In a helicopter's swashplate, the ring that doesn't turn takes the push of three servos, up to 156 N each, and passes it to the turning ring through a double-row bearing, 40 x 52 x 10 mm, whose top lies 2 mm below the tilt centre. Measured from that centre, the servo links' ball centres lie 7 mm down and 50 mm out at 30°, 150° and 270°, and a link that stops rotation has its ball at x = 10.5, y = 40, also 7 mm down; each ball has a collar 5.5 mm long and an M3 screw, radial for the servos and along x for the last. A 1 mm plate shuts the bearing in from above with three M3 screws on a 31 mm radius, at the servos' angles. A snap ring 43.4 mm across turns just under the bearing. It works outdoors, and 100 are made yearly.

Slack or flex here becomes error in blade pitch, so bearing seat and arms are one piece, milled from 7075 in one set-up. The radial holes follow in a jig.

The ring is 60 mm across and 12 mm high, which leaves 4 mm of wall round the 52 mm seat. The seat is 0.024 mm under size and grips the thin outer ring. Below it, a 2 mm lip with a 48 mm bore supports the bearing and clears the snap ring by 2.3 mm all round.

Three arms 10 mm wide end at 50 − 5.5 = 44.5 mm, so the ball collars bear on their faces. Their M3 threads are 8 mm deep and stop short of the plate's screws. A fourth arm, at 90°, offers its side face at x = 5 for the link that stops rotation. Rounded corners blend the arms into the ring.

CAD program (CadQuery, mm):

```python
"""Swash lower ring."""

import math
import cadquery as cq

SWASH_R = 50
SWASH_STEP = 7
SWASH_SCREW_R = 31
SCISSOR_BALL = 40
SERVO_AT = [(30, 1), (150, -1), (270, 1)]
BALL_RISE = 5.5
COARSE = {3: 0.5, 4: 0.7, 5: 0.8, 6: 1, 8: 1.25, 10: 1.5}
CORE = {3: 2.5, 4: 3.3, 5: 4.2, 6: 5, 8: 6.8, 10: 8.5}
LEAD_IN = 0.4
TIGHT = 0.024


def polar(r, angle):
    return r * math.cos(math.radians(angle)), r * math.sin(math.radians(angle))


def tapped(m, point, depth):
    """Blind thread along -X; the core hole runs three pitches on."""
    thread = cq.Workplane("YZ", origin=point).circle(m / 2).extrude(-depth)
    core = cq.Workplane("YZ", origin=point).circle(CORE[m] / 2).extrude(-(depth + 3 * COARSE[m]))
    return thread.union(core)


def star(d, arms, low, height):
    """A ring's outside with arms 10 wide, each (azimuth, reach)."""
    body = cq.Workplane("XY", origin=(0, 0, low)).circle(d / 2).extrude(height)
    for azimuth, reach in arms:
        arm = (
            cq.Workplane("XY", origin=(0, 0, low))
            .box(reach, 10, height, centered=(False, True, False))
            .edges("|Z and >X")
            .fillet(1.5)
        )
        body = body.union(arm.rotate((0, 0, 0), (0, 0, 1), azimuth))

    def in_corner(edge):
        c = edge.Center()
        return abs(math.hypot(c.x, c.y) - d / 2) < 1e-4 and abs(c.y) > 1e-4

    return body.edges("|Z").filter(in_corner).fillet(5.5)


def make_swash_lower_ring():
    reach, low, top = SWASH_R - BALL_RISE, -14, -2
    ring = star(60, [*((a, reach) for a, _ in SERVO_AT), (90, SCISSOR_BALL + 5)], low, top - low)

    # Fitting bore with a lead-in, above a 48 hole
    seat_r = (52 - TIGHT) / 2
    bore = (
        cq.Workplane("XZ")
        .polyline([
            (0, low),
            (48 / 2, low),
            (48 / 2, top - 10),
            (seat_r, top - 10),
            (seat_r, top - LEAD_IN),
            (seat_r + LEAD_IN, top),
            (0, top),
        ])
        .close()
        .revolve(360, (0, 0), (0, 1))
    )
    ring = ring.cut(bore)

    thread = tapped(3, (reach, 0, -SWASH_STEP), 8)
    for a, _ in SERVO_AT:
        ring = ring.cut(thread.rotate((0, 0, 0), (0, 0, 1), a))

    scissor_hole = cq.Workplane("YZ", origin=(5, SCISSOR_BALL, -SWASH_STEP)).circle(3 / 2).extrude(-10)
    screw_holes = (
        cq.Workplane("XY", origin=(0, 0, low))
        .pushPoints([polar(SWASH_SCREW_R, a) for a, _ in SERVO_AT])
        .circle(3 / 2)
        .extrude(top - low)
    )
    return ring.cut(scissor_hole).cut(screw_holes)


result = make_swash_lower_ring()
```
